The shoulder frame of a two-armed robot is a box of two side carriers and two level plates, open at the front, and it needs a brace there against racking. Seen from the front and measured from the box's centre, each carrier offers two M6 threads, 132 mm to the side and 32 mm above and below, on a flat edge that spans 120 to 144 mm out. Two cover blocks stand in the way: they fill 87 to 117 mm out on each side and rise to 31 mm below centre. One loaded arm stretched sideways puts about 80 N m into the frame. 50 are needed a year.

A flat plate across the opening stops the box from leaning into a parallelogram, and needs no bends. I cut it by laser from 6 mm S235. At 288 mm long it still fits the 300 mm tumbler, which breaks its edges before zinc plating.

The cover blocks set the outline. Between the carriers the web is only 58 mm high, which clears the blocks by 2 mm. At each end an ear 25 mm wide and 84 mm high spreads over the carrier's edge and takes two 6.6 mm holes. The notch is repeated along the top, so the piece fits either way up.

Even if the web took the whole 80 N m in its own plane, the 58 mm section would see 80,000 / (6 x 58² / 6) = 24 MPa. The screws, 64 mm apart, would each carry 1.25 kN.

The model, in build123d:

```python
"""Chest web."""

from build123d import *

SHOULDER_X = 285
DOWN = (Align.CENTER, Align.CENTER, Align.MAX)
CLEAR = {2.5: 2.9, 3: 3.4, 4: 4.5, 5: 5.5, 6: 6.6, 8: 9, 10: 11}


def bored(d, depth):
    Cylinder(d / 2, depth, align=DOWN, mode=Mode.SUBTRACT)


def grid(xs, ys, z=0):
    return [Pos(x, y, z) for x in xs for y in ys]


def both(v):
    return (-v, v)


SEAT_J1 = -141
BASE_X = (120, SHOULDER_X + SEAT_J1)
BASE_MIDDLE = sum(BASE_X) / 2
WEB, WEB_HALF, WEB_EAR, WEB_SCREWS = 6, 29, 42, both(32)  # steel web across the front of both arm bases: thickness, half heights, screws


def web_screws():
    return grid(both(BASE_MIDDLE), WEB_SCREWS, WEB)


with BuildPart() as web:
    with BuildSketch() as plan:
        Rectangle(2 * BASE_X[1], 2 * WEB_EAR)
        with Locations(*grid([0], both(WEB_EAR))):
            Rectangle(2 * BASE_X[0] - 2, 2 * (WEB_EAR - WEB_HALF), mode=Mode.SUBTRACT)
        fillet(plan.vertices(), 3)
    extrude(amount=WEB)
    with Locations(*web_screws()):
        bored(CLEAR[6], WEB)

result = web.part
```
